A thumb-worked latch keeps spring-loaded snips shut. Origin: its pivot; y points away from the catch post.

- Pivot: a 6 mm shoulder screw. Between handle and screw head there are 2.3 mm, of which a wave washer takes 0.8.
- Catch post: 7.4 mm round, at (0, −24) when latched. A full squeeze brings it 1.0 mm closer to the pivot.
- The spring pulls post and pivot apart with 24 N. The latch must not slip off, yet a full squeeze must free it.
- It swings toward +x to release, by about 50°. A bought 2 × 4 mm spring pin, carried by the latch, then meets the handle's edge. That edge is straight, 11.8 mm from the pivot, and rises 13.5° toward +x.
- Gloved thumb, wet conditions.
- 100,000 a year.

The screw leaves exactly 1.5 mm for the plate, and the 24 N pull asks little of it. Wear at the notch matters more, so I use DC01 strip, case hardened and nickel plated. At this volume a progressive die pierces, cuts and bends it.

The notch opens toward −x and ends in a lip 0.5 mm high, with the post seated behind it. The 1.0 mm gained by a full squeeze clears the lip with 0.5 mm over, and the notch is long enough that the post doesn't strike its other side.

For the thumb, one edge turns up into a tab 15.5 mm long that stands 3.3 mm above the plate. The 2 mm hole for the spring pin is at (−2.4, −14), which brings the pin against the handle's edge after 49°. A shallow embossed bead between pivot and notch would stiffen the arm further, but half of that hole, 1 mm, would lie on the bead's 45° flank, where the punch would wander and the pin would get a poor grip. So the arm stays flat there; the tab already stiffens most of the same stretch.

The model, in OpenSCAD:

```openscad
// Latch.

$fn = 96;

PUNCHED = 6.2;
LATCH_T = 1.5;
LATCH_R = 6.7;
LATCH = [[-LATCH_R, -2, 8], [-5.1, -9, 15], [-5.1, -18.4, 2], [4.1, -18.9, 3.8], [4.1, -27.7, 3.7], [-1.2, -27.7, 2], [-2.5, -27, 1],
         [-6, -28.5, 1], [0.3, -37, 1.8], [LATCH_R, -27, 3], [LATCH_R, LATCH_R, 6.6], [-LATCH_R, LATCH_R, 6.6]];
TAB_Y = -17;
TAB_L = 15.5;
TAB_H = 4.8;
TAB_R = 1.2;
TAB_BEND_R = 1.2;
STOP_AT = [-2.4, -14];
STOP_D = 2;
eps = 0.01;

function unit(v) = v / norm(v);

// Points of an arc from angle a to angle b.
function arc(center, r, a, b) =
    let (steps = max(1, ceil($fn * abs(b - a) / 360)))
    [for (i = [0:steps]) let (t = a + (b - a) * i / steps) center + r * [cos(t), sin(t)]];

// A flat shape through corners [x, y, radius].
module rounded(corners) {
    n = len(corners);
    points = [for (c = corners) [c[0], c[1]]];
    polygon([
        for (i = [0:n - 1])
            let (
                corner = points[i],
                r = corners[i][2],
                back = unit(points[(i + n - 1) % n] - corner),
                ahead = unit(points[(i + 1) % n] - corner),
                half = acos(back * ahead) / 2,
                inward = unit(back + ahead),
                middle = atan2(-inward[1], -inward[0]),
                sweep = sign(cross(-back, ahead)) * (90 - half)
            )
            each arc(corner + inward * r / sin(half), r, middle - sweep, middle + sweep)
    ]);
}

// thumb tab
outer_r = TAB_BEND_R + LATCH_T;
bend_z = LATCH_T + TAB_BEND_R;

module tab() {
    translate([0, TAB_Y, 0])
        intersection() {
            // bent sheet
            rotate([90, 0, 0])
                linear_extrude(TAB_L + 2 * eps, center = true)
                    polygon(concat(
                        [[LATCH_R - 1, 0]],
                        arc([LATCH_R, bend_z], outer_r, -90, 0),
                        [[LATCH_R + outer_r, TAB_H + eps], [LATCH_R + TAB_BEND_R, TAB_H + eps]],
                        arc([LATCH_R, bend_z], TAB_BEND_R, 0, -90),
                        [[LATCH_R - 1, LATCH_T]]
                    ));

            // outline with rounded upper corners
            translate([LATCH_R - 1 - eps, 0, 0])
                rotate([90, 0, 90])
                    linear_extrude(outer_r + 1 + 2 * eps)
                        hull() {
                            translate([-TAB_L / 2, -eps])
                                square([TAB_L, 1]);
                            for (side = [-1, 1])
                                translate([side * (TAB_L / 2 - TAB_R), TAB_H - TAB_R])
                                    circle(r = TAB_R);
                        }
        }
}

module latch() {
    difference() {
        union() {
            linear_extrude(LATCH_T)
                rounded(LATCH);
            tab();
        }
        translate([0, 0, -eps])
            cylinder(d = PUNCHED, h = LATCH_T + 2 * eps);
        translate([STOP_AT[0], STOP_AT[1], -eps])
            cylinder(d = STOP_D, h = LATCH_T + 2 * eps);
    }
}

latch();
```
